- Job: one of two posts that hold a small quadcopter's upper and lower frame plates apart at the nose.
- The plates' facing surfaces are 27 mm apart. Both have a 3.2 mm hole on the post's axis.
- An M3 screw enters 6 mm from below and another 4 mm from above.
- The edge of an upright camera plate stands 4.1 mm from the axis.
- Load: eight posts share a 380 g payload at 8.4 g, about 4 N each. Crashes add knocks from any side.
- Outdoors, -10 to 40 °C. Every gram counts.
- 40,000 a year.

The 4 N flight load is trivial, so the two threads and the seats on the plates set the size. I turn the post from 6061-T6 bar, which is light and taps cleanly.

It is 27 mm long with a 5 mm waist, which leaves 1 mm of wall round a 3 mm thread. Each end swells to a 6 mm collar, 5.5 mm long. The collar spreads the screw's clamping force on the plate round its 3.2 mm hole, and its knurl gives a grip while the screw is driven. At 3 mm radius it stays 1 mm clear of the camera plate.

A 2.5 mm tap drill runs right through, so one drilling serves both ends. The M3 threads are 8 mm deep, more than the 6 and 4 mm that the screws need. The two ends are alike, so the post can't be fitted upside down. A 0.2 mm chamfer breaks the end edges.

The part in OpenSCAD (millimetres):

```openscad
// Nose standoff.

$fn = 96;

LONG_POST = 27;
POST_D = 5;
COLLAR_D = 6;
COLLAR_H = 5.5;
POST_EDGE = 0.2;
POST_THREAD = 8;
eps = 0.01;

// A half section (radius, z), revolved about z.
// The collars are to be knurled, but the knurl isn't drawn.
module standoff_body(length) {
    waist = POST_D / 2;
    collar = COLLAR_D / 2;

    rotate_extrude()
        polygon([
            [0, 0],
            [collar - POST_EDGE, 0],
            [collar, POST_EDGE],
            [collar, COLLAR_H],
            [waist, COLLAR_H + 1],
            [waist, length - COLLAR_H - 1],
            [collar, length - COLLAR_H],
            [collar, length - POST_EDGE],
            [collar - POST_EDGE, length],
            [0, length]
        ]);
}

module post(length) {
    difference() {
        standoff_body(length);

        // tap drill for M3
        translate([0, 0, -eps])
            cylinder(d = 2.5, h = length + 2 * eps);

        for (z = [0, length])
            translate([0, 0, z])
                cylinder(d = 3, h = 2 * POST_THREAD, center = true);
    }
}

post(LONG_POST);
```
